Front wall of a mobile robot's chassis box; its neighbours are mild steel plates. y runs from the middle, z from the floor.
- Stands between side walls with inner faces at y ±252.4, 4.8 thick; z 40 to 301.
- Floor behind it, z 40 to 43. Front deck ahead, z 100 to 104.8, with a skirt down to z 40 ending at y ±250; castors push it up with 700 N, 150 ahead.
- A folded hood, true to ±1.5, hangs in front on headed studs at y ±233, z 150 (neck 9, head 18) and lifts 12 to come off. Its tongues, 16 × 4.8, enter at y ±233, z 293.3.
- Fixed threads: M5 at y ±28, z 194; M4 at y −200, 122, 200, z 180 and 250.
- Cable ways, 24 clear: y ±75, ±170 at z 150 and 277; y ±190 at z 68.
- Swinging arms pass at y ±230.4 to 243.1, below z 79.
- 40 a year, indoors.

Almost everything here is a hole in a flat wall, so I laser-cut it from 3 mm S235, which welds to its neighbours, and powder coat it with the chassis. Tenons 40 mm wide go into the side walls, and slots with 0.1 mm of play take the tenons of floor and deck. The plates then locate each other before welding.

The castors' 700 N × 0.15 m = 105 N m arrives as 1.75 kN at deck and skirt, 60 mm apart. The skirt's ends meet the wall right beside the side walls, where it can't bend.

The hood's scatter goes into the keyholes: 12 wide for the 9 mm necks, 21 for the 18 mm heads. The tongues get 19 mm notches. Threads are clinched nuts, because 3 mm is too thin to tap for M5. Cable holes are 30 mm, to take grommets with a 24 mm bore. The arms' notches are open below, with 3.4 mm beside each arm.

The part in FreeCAD (millimetres):

```python
"""Front bulkhead."""

import math
import FreeCAD as App
import Part
from FreeCAD import Vector

THIN, SHEET, STOUT, PLATE = 1.52, 1.9, 3.04, 4.76  # gauges; each is bent at a radius of one thickness
EDGE_BREAK = 0.3  # of the large sheets' open edges, by brushing
SETTING = 1.5  # a slot lets its screw be set so far each way
CLINCH = {4: (5.4, 7.9, 2), 5: (6.4, 8.7, 2), 6: (8.7, 11, 4)}  # self-clinching nuts: hole, body, height
GROMMET_HOLE = 30
TENON, TENON_PLAY = 40, 0.1  # the chassis' plates key into each other before they are welded
BELLY = 40
BOX_TOP = 301
HOOD_TOP = 300
FRONT_HOOD_LOW = 130
HOOD_BUTTON_Y = 233
HOOD_BUTTON_UP = 20
HOOD_DROP = 12
BUTTON_NECK, BUTTON_RIM = (9, 3.4), (18, 2.5)  # diameter, length
TONGUE = (24, 8)  # above the buttons two tongues hold the hood's top; length each side of the wall, half width
TONGUE_Z = HOOD_TOP - SHEET - PLATE
TENON_Y, TENON_Z = 100, (105, 255)
FRONT_GROMMETS = [(y, z) for z in (150, 277) for y in (-170, -75, 75, 170)] + [(-190, 68), (190, 68)]
CASTOR_H = 100
FRONT_DECK = CASTOR_H + PLATE
ROCKER_NOTCH = ((227, 246.5), 86)
COLUMN_Y = 249
SIDE_IN = SHEET + THIN
BOX_Y = COLUMN_Y + SIDE_IN
MOTOR_BRACKET_SCREWS = [(y, 194) for y in (-28, 28)]
PANEL_SCREWS = [(y, z) for y in (-200, 122, 200) for z in (180, 250)]
X = Vector(1, 0, 0)
SIDES = (-1, 1)


def block(x, y, z):
    """A box between limits; a single number stands for -n to n."""
    spans = [sorted(s) if isinstance(s, tuple) else (-s, s) for s in (x, y, z)]
    return Part.makeBox(*(b - a for a, b in spans), Vector(*(a for a, b in spans)))


def pegs(points, way, d, length):
    return [Part.makeCylinder(d / 2, length, Vector(*p), way) for p in points]


def cut_edges(part, t):
    """The edges along a sheet's outline and windows, on both of its sides."""
    return [e for e in part.Edges if e.BoundBox.XLength < 0.01 and len(e.Vertexes) > 1 and abs(e.Length - t) > 0.01]


def about(middle, half):
    return middle - half, middle + half


def mortise(low, high):
    return low - TENON_PLAY, high + TENON_PLAY


def keyhole(y, z, drop, neck, rim):
    """A slot of width neck from z up to a hole of diameter rim, through the sheet."""
    r, top = neck / 2, z + drop
    meet = top - math.sqrt((rim / 2) ** 2 - r ** 2)
    a, b = Vector(0, y - r, z), Vector(0, y + r, z)
    c, d = Vector(0, y + r, meet), Vector(0, y - r, meet)
    wire = Part.Wire([
        Part.Arc(a, Vector(0, y, z - r), b).toShape(),
        Part.LineSegment(b, c).toShape(),
        Part.Arc(c, Vector(0, y, top + rim / 2), d).toShape(),
        Part.LineSegment(d, a).toShape(),
    ])
    return Part.Face(wire).extrude(X * -STOUT)


def bulkhead_blank(grommets, plate_top, hood_low):
    """z from the floor; the outer face lies at x = 0, the box's inside toward -x."""
    button_z = hood_low + HOOD_BUTTON_UP
    wall = block((-STOUT, 0), BOX_Y, (BELLY, BOX_TOP))
    tenons = [block((-STOUT, 0), BOX_Y + PLATE - 0.5, about(z, TENON / 2)) for z in TENON_Z]
    wall = wall.multiFuse(tenons).removeSplitter()
    cuts = pegs([(0, y, z) for y, z in grommets], X * -1, GROMMET_HOLE, STOUT)
    for s in SIDES:
        for z in ((0, BELLY + STOUT), mortise(plate_top - PLATE, plate_top)):
            cuts.append(block(STOUT, mortise(*about(s * TENON_Y, TENON / 2)), z))
        cuts.append(block(STOUT, about(s * HOOD_BUTTON_Y, TONGUE[1] + SETTING), (TONGUE_Z - 0.5, BOX_TOP)))
        # the keyhole's width takes up the scatter of the folded hood
        cuts.append(keyhole(s * HOOD_BUTTON_Y, button_z, HOOD_DROP, BUTTON_NECK[0] + 2 * SETTING, BUTTON_RIM[0] + 2 * SETTING))
    return wall.cut(cuts).removeSplitter()


def make_front_bulkhead(brushed=True):
    (inner, outer), top = ROCKER_NOTCH
    wall = bulkhead_blank(FRONT_GROMMETS, FRONT_DECK, FRONT_HOOD_LOW)
    cuts = []
    for s in SIDES:
        notch = block(STOUT, (s * inner, s * outer), (0, top))
        cuts.append(notch.makeFillet(3, [e for e in notch.Edges if e.BoundBox.XLength > STOUT]))
    cuts += pegs([(0, y, z) for y, z in MOTOR_BRACKET_SCREWS], X * -1, CLINCH[5][0], STOUT)
    cuts += pegs([(0, y, z) for y, z in PANEL_SCREWS], X * -1, CLINCH[4][0], STOUT)
    wall = wall.cut(cuts).removeSplitter().Solids[0]
    if brushed:
        wall = wall.makeChamfer(EDGE_BREAK, cut_edges(wall, STOUT))
    return wall


result = make_front_bulkhead()
Part.show(result)
```
